We need 500,000 see-through lids a year to close a micro servo from below; sizes are in mm, with z from the lid's underside and x, y from its middle. It meets a 20×8.75 shell at z 4.5 that has 1.2 holes at (8.95, 3.25) and (-8.95, -3.25), and 1.0 screws with 1.7×0.7 heads come up through the other two corners, with their heads bearing at z 1.0. Above it lie a 10.6×6.7 board centred on x 2.5 with its underside, which is soldered, at z 4.6, and a 6.0 motor on x -6.2, with a 0.2 chamfer round its end, that reaches down to z 0.9, while three 0.75 cores side by side leave through the end wall at x 10, z 1.25, pressed from above by a 2.45 wide tongue that ends at z 1.525 and has a small bead on each side.

The lid is a shallow SAN moulding, clear and with walls of 0.9 mm, thinner beside the motor, parted at its seam. The core side forms the room, the pegs and the lead's slot.

Open notches 1 mm high in two corners sink the screw heads, so nothing stands below the floor; the room steps up over them to keep a wall. Beside the motor that fails: its pocket leaves only 0.19 mm between itself and the notch at (-8.95, 3.25), too thin to fill surely. The chamfer round the pocket's floor is 0.3 mm, as 0.2 mm would leave only 0.16 mm of wall; 0.07 mm remains between it and the motor's chamfer. Little more can be had with the heads at z 1.0, where head and motor stand only 0.42 mm apart and both need play. So the lead engineer must choose before the mould is cut. Notches of 0.8 mm would still sink a 0.7 mm head and leave 0.33 mm of wall, but the screw heads would then bear at z 0.8, not at the 1.0 asked for, and the screws would reach 0.2 mm less far up, 2.9 instead of 3.1 mm into the servo's top cover. That is still nearly three times their diameter, so the lower notches are the better choice. Until they are agreed, the model keeps the 1 mm notches. The other corners carry 1.10 mm pegs on posts cored from below, which avoids thick plastic there. The pegs stand 19.04 mm apart, and over that length lid and shell can differ by more than 0.02 mm from batch to batch, so with 1.18 mm pegs, which have only 0.02 mm of play, some lids would jam. The 0.1 mm of play takes up such a spread and still centres the lid within 0.05 mm. The pegs' spacing must still be watched on the first mouldings.

Four ribs stop 0.1 mm under the board and keep it on its seat, at its edges and away from the solder. A round pocket with its floor at 0.8 mm backs the motor with the same 0.1 mm.

The cores drop into a slot with a flared mouth, which gathers them. With the tongue down, 0.55 mm of height remains for 0.75 mm of insulation, so the lead is gripped. Grooves in the slot's cheeks take the tongue's beads.

The part in CadQuery (millimetres):

```python
"""Bottom cover."""

import math
import cadquery as cq

LENGTH, WIDTH, CORNER_R = 20, 8.75, 0.25
WALL = 0.9
DRAFT, EDGE_R, INSIDE_R = 0.5, 0.2, 0.1
LEAD_IN, CATCH = 0.1, 0.3  # an edge's break, and the lead-in where a piece must find its seat unseen
SLOPE = math.tan(math.radians(DRAFT))
LOW_SEAM = 4.5
DECK_TOP = 11.8
DECK_UNDER = DECK_TOP - WALL
POST_X, POST_Y, POST_R = 8.95, 3.25, 1
SCREW_CORNERS = [(POST_X, -POST_Y), (-POST_X, POST_Y)]
NEAR_PEG, FAR_PEG = (POST_X, POST_Y), (-POST_X, -POST_Y)
PEG_CORNERS = [NEAR_PEG, FAR_PEG]
POST_HOLE = 1.2
NOTCH_HEIGHT = 1
PEG_PLAY = 0.1  # of the pegs in the shell's holes, on the diameter; it takes up the spread in their spacing
PEG_D, PEG_HEIGHT = POST_HOLE - PEG_PLAY, 1
SCREW_D = 1
CENTRES = [3.15, 4.15, 4.5, 4.5, 4.5]  # the spacings of the servo's shafts, from which the motor's place follows
END_PLAY = 0.1
OUTPUT_X = 5.6
MAIN_PIN_X = OUTPUT_X - CENTRES[4]
SMALL_PIN_X = MAIN_PIN_X - CENTRES[1]
MOTOR_X = SMALL_PIN_X - CENTRES[0]
MOTOR_D = 6
MOTOR_LENGTH = 10
MOTOR_FOOT = DECK_UNDER - MOTOR_LENGTH
MOTOR_PLAY = 0.2
RIB, RIB_XS, RIB_Y = 0.6, (-1.2, 7.1), 3
CORE_D = 0.75
LEAD_Z = 1.25
SLOT_WIDTH, SLOT_HEIGHT = 3 * CORE_D + 0.3, CORE_D - 0.2  # it pinches the lead's insulation
GROOVE_R = 0.2


def level(z):
    return cq.Workplane("XY", origin=(0, 0, z))


def drafted(outline, z_from, z_to):
    """The outline extruded from z_from to z_to, narrowing by the mould's draft."""
    return level(z_from).placeSketch(outline).extrude(z_to - z_from, taper=DRAFT)


def corner_blocks(corners, radius):
    """Blocks that fill those corners of the case, rounded about the screw's axis."""
    centres = [(x + math.copysign(radius, x), y + math.copysign(radius, y)) for x, y in corners]
    return cq.Sketch().push(centres).rect(4 * radius, 4 * radius).reset().vertices().fillet(radius)


def room_outline(z, inset):
    """The room's outline at height z, drawn in by inset, with its outer corners rounded."""
    edge_r, post_r = EDGE_R - inset, POST_R + inset

    # Centres of the two roundings beside a post
    end_x = LENGTH / 2 - WALL - EDGE_R
    end_y = POST_Y - math.sqrt((POST_R + EDGE_R) ** 2 - (POST_X - end_x) ** 2)
    side_x, side_y = POST_X - POST_R - EDGE_R, WIDTH / 2 - WALL - EDGE_R
    angle = math.atan2(POST_Y - end_y, POST_X - end_x)

    def around(x, y, r, a):
        return x + r * math.cos(a), y + r * math.sin(a)

    end_start = (end_x + edge_r, end_y)
    end_mid = around(end_x, end_y, edge_r, angle / 2)
    post_start = around(end_x, end_y, edge_r, angle)
    post_mid = around(POST_X, POST_Y, -post_r, angle / 2)
    post_end = (POST_X - post_r, POST_Y)
    side_start = (side_x + edge_r, side_y)
    side_mid = around(side_x, side_y, edge_r, math.pi / 4)
    side_end = (side_x, side_y + edge_r)

    outline = level(z).moveTo(end_start[0], -end_start[1])
    for s in (1, -1):

        def near(p):
            return s * p[0], s * p[1]

        def far(p):
            return -s * p[0], s * p[1]

        outline = (
            outline.lineTo(*near(end_start))
            .threePointArc(near(end_mid), near(post_start))
            .threePointArc(near(post_mid), near(post_end))
            .lineTo(*near(side_start))
            .threePointArc(near(side_mid), near(side_end))
            .lineTo(*far(side_end))
            .threePointArc(far(side_mid), far(side_start))
            .lineTo(*far(post_end))
            .threePointArc(far(post_mid), far(post_start))
            .threePointArc(far(end_mid), far(end_start))
        )
    return outline.close().val()


def room(seam, end):
    """The hollow of a case piece, from its seam to its closed end, with a post left in each corner."""
    sections = [room_outline(end, SLOPE * (seam - end)), room_outline(seam, 0)]
    hollow = cq.Workplane(obj=cq.Solid.makeLoft(sections, True))
    return hollow.faces("<Z").edges().fillet(INSIDE_R)


def side_ribs(xs, inner_y):
    """Pairs of ribs that stand in from the middle of both side walls."""
    outer_y = (WIDTH - WALL) / 2
    centres = [(x, side * (inner_y + outer_y) / 2) for x in xs for side in (-1, 1)]
    return cq.Sketch().push(centres).rect(RIB, outer_y - inner_y).reset()


def bore(d, depth, lead_in=LEAD_IN):
    """The room of a hole that rises from z = 0, with a lead-in at its mouth."""
    return (
        cq.Workplane("XZ")
        .polyline([(0, 0), (d / 2 + lead_in, 0), (d / 2, lead_in), (d / 2, depth), (0, depth)])
        .close()
        .revolve(360, (0, 0, 0), (0, 1, 0))
    )


def peg(d):
    stud = cq.Workplane(obj=cq.Solid.makeCone(d / 2, d / 2 - SLOPE * PEG_HEIGHT, PEG_HEIGHT))
    return stud.faces(">Z").edges().chamfer(2 * LEAD_IN)


cover = (
    level(LOW_SEAM)
    .placeSketch(cq.Sketch().rect(LENGTH, WIDTH).vertices().fillet(CORNER_R))
    .extrude(-LOW_SEAM, taper=DRAFT)
    .faces("<Z")
    .edges()
    .fillet(EDGE_R)
)

# The room, with a step over each notch
steps = drafted(corner_blocks(SCREW_CORNERS, POST_R + WALL), WALL, WALL + NOTCH_HEIGHT)
cover = cover.cut(room(LOW_SEAM, WALL).cut(steps))

# Corner notches that sink the screw heads
cover = cover.cut(drafted(corner_blocks(SCREW_CORNERS, POST_R), 0, NOTCH_HEIGHT))
screw_hole = bore(POST_HOLE - LEAD_IN, LOW_SEAM - NOTCH_HEIGHT, LEAD_IN / 2)
for x, y in SCREW_CORNERS:
    cover = cover.cut(screw_hole.translate((x, y, NOTCH_HEIGHT)))

# Pegs, on posts that are cored from below
for x, y in PEG_CORNERS:
    cover = cover.union(peg(PEG_D).translate((x, y, LOW_SEAM)))
cover = cover.cut(level(0).pushPoints(PEG_CORNERS).circle(SCREW_D / 2).extrude(LOW_SEAM - WALL))

# Ribs that back the board
cover = cover.union(drafted(side_ribs(RIB_XS, RIB_Y), WALL, LOW_SEAM))

# Room for the motor's end, which the floor backs
floor_z, pocket_r = MOTOR_FOOT - END_PLAY, (MOTOR_D + MOTOR_PLAY) / 2
pocket = cq.Workplane(
    obj=cq.Solid.makeCone(
        pocket_r,
        pocket_r + SLOPE * (LOW_SEAM - floor_z),
        LOW_SEAM - floor_z,
        cq.Vector(MOTOR_X, 0, floor_z),
        cq.Vector(0, 0, 1),
    )
)
pocket = pocket.faces("<Z").edges().chamfer(3 * LEAD_IN)  # it spares the wall beside the notch
cover = cover.cut(pocket)

# Slot for the lead, with a half-round groove in each cheek
slot_x, slot_z = (LENGTH - WALL) / 2, LEAD_Z - SLOT_HEIGHT / 2
slot_depth = LOW_SEAM - slot_z
slot = cq.Sketch().push([(slot_x, 0)]).rect(2 * WALL, SLOT_WIDTH).reset()
cover = cover.cut(drafted(slot, LOW_SEAM, slot_z))
for y in (-SLOT_WIDTH / 2, SLOT_WIDTH / 2):
    groove = cq.Solid.makeCone(
        GROOVE_R,
        GROOVE_R - SLOPE * slot_depth,
        slot_depth,
        cq.Vector(slot_x, y, LOW_SEAM),
        cq.Vector(0, 0, -1),
    )
    cover = cover.cut(cq.Workplane(obj=groove))

# A flared mouth that gathers the lead's cores and the tongue
mouth = SLOT_WIDTH / 2 + CATCH
cover = cover.cut(
    cq.Workplane("YZ", origin=(LENGTH / 2, 0, 0))
    .polyline(
        [
            (-mouth, LOW_SEAM),
            (-mouth + 2 * CATCH, LOW_SEAM - 2 * CATCH),
            (mouth - 2 * CATCH, LOW_SEAM - 2 * CATCH),
            (mouth, LOW_SEAM),
        ]
    )
    .close()
    .extrude(-2 * WALL)
)

result = cover
```
